Shelf for a robot's power units, between four 30 mm square posts. Datum: on its top face, midway between the four posts; x left, y astern.

- Posts: x ±185, y ±95. An M6 screw comes inward through each at z −22.
- M4 screw patterns, by centre: (−80, −95) 140 × 80; (80, −95) 110 × 80. Pairs along y: (0, 10) 80; (−60, 70) 60; (93, −9) 48; (137, 15) 94; (−125, 10) 56; (80, 108) 48. Pairs along x: (−115, 148) 60; (75, 50) 56.
- Cable grommets: 40 mm holes at (±128, 100) and (25, 110); 20 mm at (±60, −10).
- Three 22 mm panel switches face astern at y 185, z 70, x −42, 8 and 46. A hand may push 100 N there.

The units weigh 2.8 kg. Dry; 120 a year.

One bent sheet can be shelf, side fixings and switch panel together. It is 3.04 mm aluminium 5052-H32, which bends without cracking. Its holes are cut flat by laser, except those for the clinch nuts, which are drilled.

The two sides fold down 34 mm and fill the 340 mm between the posts. They stiffen the shelf and hold clinch nuts at z −22, so the M6 screws are driven from outside and nobody has to reach under the units. The rear edge folds up into a panel 140 mm wide and 112 mm high, with 22.3 mm holes notched so that the switches cannot turn.

A 100 N push at 70 mm puts 7 N m on the panel's bend. Across 140 mm that is about 32 MPa, well below yield. Twenty-four 4.5 mm holes take the units' screws from below, into the threads in their bases.

The model, in CadQuery:

```python
"""Power shelf."""

import cadquery as cq

REACH = 400  # further out than any face of the shelf
STOP_HOLE = 22.3
SWITCH_KEY = (3.2, 24.1)  # IEC 60947-5-1: the notch that keeps a switch from turning, and the size over it
POLES = (60, -10)
POST = 30
POSTS = (370, 190)
SHEET_T, SHEET_R, SHELF_LIP, SHELF_SCREW, CLINCH_HOLE = 3.04, 4, 34, 22, 8.7
SHELF_X, SHELF_Y, SHELF_BACK = (POSTS[0] - POST) / 2, 150, 172
PANEL_Y, PANEL_W, PANEL_H, SWITCH_H = 185, 140, 112, 70  # service panel
SWITCH_X = (-42, 8, 46)  # isolator, brake release, reset
RISER = (128, 100)
CHARGE_WAY = (25, 110)
WIDE_GROMMET = 40
SMALL_GROMMET = 20
UNITS = {  # place, screws along x and y
    "Motor drive": ((-80, -95), (140, 80)),
    "Converter": ((80, -95), (110, 80)),
    "Fuse block": ((0, 10), (0, 80)),
    "Main fuse": ((-60, 70), (0, 60)),
    "Charge fuse": ((-115, 148), (60, 0)),
    "Coil fuse": ((93, -9), (0, 48)),
    "Safety relay": ((137, 15), (0, 94)),
    "Charge contactor": ((75, 50), (56, 0)),
    "Charge diode": ((80, 108), (0, 48)),
    "Drive contactor": ((-125, 10), (0, 56)),
}


def both(x, y):
    """The point and its mirror image across x = 0."""
    return [(x, y), (-x, y)]


def grid(along, across, at=(0, 0)):
    """The corners of a rectangle, or the ends of a line."""
    return sorted({(at[0] + i * along / 2, at[1] + k * across / 2) for i in (-1, 1) for k in (-1, 1)})


def holes(d, places):
    """Cutters for round holes through the flat of the shelf."""
    return cq.Workplane("XY").pushPoints(places).circle(d / 2).extrude(-SHEET_T)


unit_holes = [point for place, screws in UNITS.values() for point in grid(*screws, at=place)]

# Its two lips have clinch nuts, to which the posts are screwed from outside.
bend = SHEET_R + SHEET_T  # outer radius
inside = SHELF_X - SHEET_T
flat = SHELF_X - bend
sheet = (
    cq.Workplane("XZ", origin=(0, -SHELF_Y, 0))
    .moveTo(-SHELF_X, -SHELF_LIP)
    .lineTo(-SHELF_X, -bend)
    .tangentArcPoint((-flat, 0), relative=False)
    .lineTo(flat, 0)
    .tangentArcPoint((SHELF_X, -bend), relative=False)
    .lineTo(SHELF_X, -SHELF_LIP)
    .lineTo(inside, -SHELF_LIP)
    .lineTo(inside, -bend)
    .tangentArcPoint((flat, -SHEET_T), relative=False)
    .lineTo(-flat, -SHEET_T)
    .tangentArcPoint((-inside, -bend), relative=False)
    .lineTo(-inside, -SHELF_LIP)
    .close()
    .extrude(-SHELF_Y - SHELF_BACK)
)
clinch_holes = (
    cq.Workplane("YZ")
    .pushPoints(both(POSTS[1] / 2, -SHELF_SCREW))
    .circle(CLINCH_HOLE / 2)
    .extrude(REACH, both=True)
)
sheet = (
    sheet.cut(clinch_holes)
    .cut(holes(WIDE_GROMMET, both(*RISER) + [CHARGE_WAY]))
    .cut(holes(SMALL_GROMMET, both(*POLES)))
    .cut(holes(4.5, unit_holes))
)

# service panel, bent up from the back of the shelf
panel = (
    cq.Workplane("YZ")
    .moveTo(SHELF_BACK - 1, -SHEET_T)
    .lineTo(PANEL_Y - bend, -SHEET_T)
    .tangentArcPoint((PANEL_Y, SHEET_R), relative=False)
    .lineTo(PANEL_Y, PANEL_H)
    .lineTo(PANEL_Y - SHEET_T, PANEL_H)
    .lineTo(PANEL_Y - SHEET_T, SHEET_R)
    .tangentArcPoint((PANEL_Y - bend, 0), relative=False)
    .lineTo(SHELF_BACK - 1, 0)
    .close()
    .extrude(PANEL_W / 2, both=True)
)

switches = cq.Workplane("XZ", origin=(0, SHELF_BACK, 0))
notch = SWITCH_KEY[1] - STOP_HOLE / 2  # from the middle of the hole
switch_holes = switches.pushPoints([(x, SWITCH_H) for x in SWITCH_X]).circle(STOP_HOLE / 2).extrude(-REACH)
switch_keys = (
    switches.pushPoints([(x, SWITCH_H + notch / 2) for x in SWITCH_X])
    .rect(SWITCH_KEY[0], notch)
    .extrude(-REACH)
)

result = sheet.union(panel).cut(switch_holes).cut(switch_keys)
```
